- Presses a carbon brush on a small commutator and brings it current, up to 1.9 A at stall.
- Datum: the commutator's axis; the brush slides along y, on x = 0.
- Commutator: 3.6 mm across. A new brush reaches from it to y = 3.3 mm.
- Brush: 1.2 mm wide and 1.6 high, with a tail 0.9 wide, 0.95 high and 0.8 long behind its shoulders.
- Terminal: a flat brass face at x = 4.85 mm, from y = −2.4 to −0.2 and 2.4 mm high, free to carry this part.
- Force: about 0.14 N on a new brush and still 0.05 N after 1.2 mm of wear.
- Room: a plastic wall at y = 4.55 mm.
- 400,000 a year.

The force may fall by only 0.09 N over 1.2 mm of wear, so the spring has to be soft, in very little room. I use an L of phosphor bronze, 0.08 mm thick and 2 mm wide, in which both limbs bend: the arm behind the brush and the leg up from the weld. That gives about 0.08 N a millimetre, so 0.14 N takes about 1.8 mm of travel. A leaf formed square, as it stands on a new brush, would have none of it and press with 0 N instead of 0.14 N. So I bend the corner 21° further, to 69° between leg and arm, which brings the free arm about 1.8 mm nearer the commutator's axis at x = 0. The model shows the leaf free, as it is formed; with `LEAF_FREE` at 0 it shows the leaf on a new brush.

The leg carries the highest stress: 0.14 N × 4.85 mm over a section modulus of 2 × 0.08²/6 is about 320 MPa, which spring-hard bronze bears. Bronze also conducts and can be spot-welded to the brass.

Two claws, 0.8 mm wide, are lanced from the arm itself and bent back. They stand 0.88 mm apart and so grip the 0.9 mm tail. Their window leaves a 0.5 mm strip on either side, near the arm's end, where bending is slight.

The model, in build123d:

```python
"""Brush leaf, drawn free, as it is formed; a new brush presses its arm back square to the leg."""

from build123d import *

COMMUTATOR_D = 3.6
TERMINAL_X, TERMINAL_Y = 5, -1.3
TERMINAL_T = 0.3
BRUSH_L = 1.5
TAIL_W = 0.9
CLAW_W, CLAW_SLIT, CLAW_BEND, CLAW_H, CLAW_BITE = 0.8, 0.1, 0.25, 0.6, 0.01  # two claws, lanced from the leaf, grip it
CLAW_X = TAIL_W / 2 - CLAW_BITE
LEAF_T = 0.08
LEAF_W = 2
LEAF_BEND = 0.5
LEAF_TIP = 1.3
LEAF_FREE = 21  # degrees that the corner is bent beyond square; 0 shows the leaf on a new brush
LEAF_X, LEAF_Y, LEAF_ROOT_Y = TERMINAL_X - TERMINAL_T / 2, COMMUTATOR_D / 2 + BRUSH_L, TERMINAL_Y - 0.9
WINDOW_L = 2 * (CLAW_X + CLAW_BEND + 2 * LEAF_T)
CORNER_X, LEG_L = LEAF_X - LEAF_T, LEAF_Y - LEAF_ROOT_Y  # the corner's inside, and the leg from there to its root
ACROSS = Vector(1, 0, 0).rotate(Axis.Z, -LEAF_FREE)  # square to the leg, which is drawn leaning in under a level arm
COS, SIN = ACROSS.X, -ACROSS.Y

with BuildPart() as leaf:
    with BuildSketch() as side:
        Polygon((CORNER_X - LEG_L * SIN + LEAF_T * COS, LEAF_Y - LEG_L * COS - LEAF_T * SIN),
                (CORNER_X + LEAF_T * COS / (1 - SIN), LEAF_Y + LEAF_T), (-LEAF_TIP, LEAF_Y + LEAF_T), (-LEAF_TIP, LEAF_Y),
                (CORNER_X, LEAF_Y), (CORNER_X - LEG_L * SIN, LEAF_Y - LEG_L * COS), align=None)
        fillet(side.vertices().sort_by_distance((LEAF_X - LEAF_T, LEAF_Y))[0], LEAF_BEND)
        fillet(side.vertices().sort_by_distance((LEAF_X, LEAF_Y + LEAF_T))[0], LEAF_BEND + LEAF_T)
    extrude(amount=LEAF_W / 2, both=True)
    with Locations((0, LEAF_Y, 0)):
        Box(WINDOW_L, 4 * LEAF_T, CLAW_W + 2 * CLAW_SLIT, mode=Mode.SUBTRACT)
    with BuildSketch() as claws:
        with Locations((CLAW_X, LEAF_Y)):
            Rectangle(WINDOW_L / 2 - CLAW_X, LEAF_T, align=(Align.MIN, Align.MIN))
            Rectangle(LEAF_T, CLAW_H, align=(Align.MIN, Align.MIN))
        fillet(claws.vertices().sort_by_distance((CLAW_X + LEAF_T, LEAF_Y + LEAF_T))[0], CLAW_BEND)
        fillet(claws.vertices().sort_by_distance((CLAW_X, LEAF_Y))[0], CLAW_BEND + LEAF_T)
        mirror(about=Plane.YZ)
    extrude(amount=CLAW_W / 2, both=True)

# Turned about the corner, so that the leg lies on the terminal
result = Pos(CORNER_X, LEAF_Y) * Rot(0, 0, LEAF_FREE) * Pos(-CORNER_X, -LEAF_Y) * leaf.part
```
